We need the moving closure of a vacuum pump's exhaust valve. It lies on a flat iron seat, lifts with each puff of gas and falls back to seal against 1 bar.

On the seat, with u across and v upward, the gas holes are 7 mm each and fill the field u ±26, v -8.5 to 16.5. Screw heads in the seat begin below v -15. Two M6 screws at (±18, 39) clamp the closure's upper edge, each through a steel spacer 11 in diameter and 2 high. A spring leaf 64 wide lies on top, and a stop over the leaf curves away below v 30 to allow 12° of lift.

The rotor turns at 434 rpm and sends two puffs a turn. The valve works under mineral oil at up to 80 °C. Yearly need: 2,000.

At 434 rpm and two puffs a turn the flap lifts about 870 times a minute, in hot oil. FKM rubber stands that oil and is soft enough to seal on a plain flat face. The steel leaf above does the springing.

The flap is a flat piece, 64 × 64 and 2.5 thick, which a simple die cuts from sheet. It runs from v -14 to 50, so it overlaps the hole field by more than 5 mm below and at each side, and stays clear of the screw heads.

Its two holes are 11.5 mm and fit round the 11 mm spacers. As the spacers are 2 mm high, the screws squeeze the 2.5 mm root by a fifth and no more, however hard they are tightened. Corners have a 3 mm radius.

The part in CadQuery (millimetres):

```python
"""Valve flap."""

import cadquery as cq

VALVE_L = 64
VALVE_TOP = 50
FLAP_LOW = -14
FLAP_T = 2.5
SPACER_HOLE_D = 11.5
CLAMP_HOLES = [(-18, 39), (18, 39)]

result = (
    cq.Workplane("XY")
    .center(0, (FLAP_LOW + VALVE_TOP) / 2)
    .rect(VALVE_L, VALVE_TOP - FLAP_LOW)
    .extrude(FLAP_T)
    .edges("|Z")
    .fillet(3)
    .cut(
        cq.Workplane("XY")
        .pushPoints(CLAMP_HOLES)
        .circle(SPACER_HOLE_D / 2)
        .extrude(FLAP_T)
    )
)
```
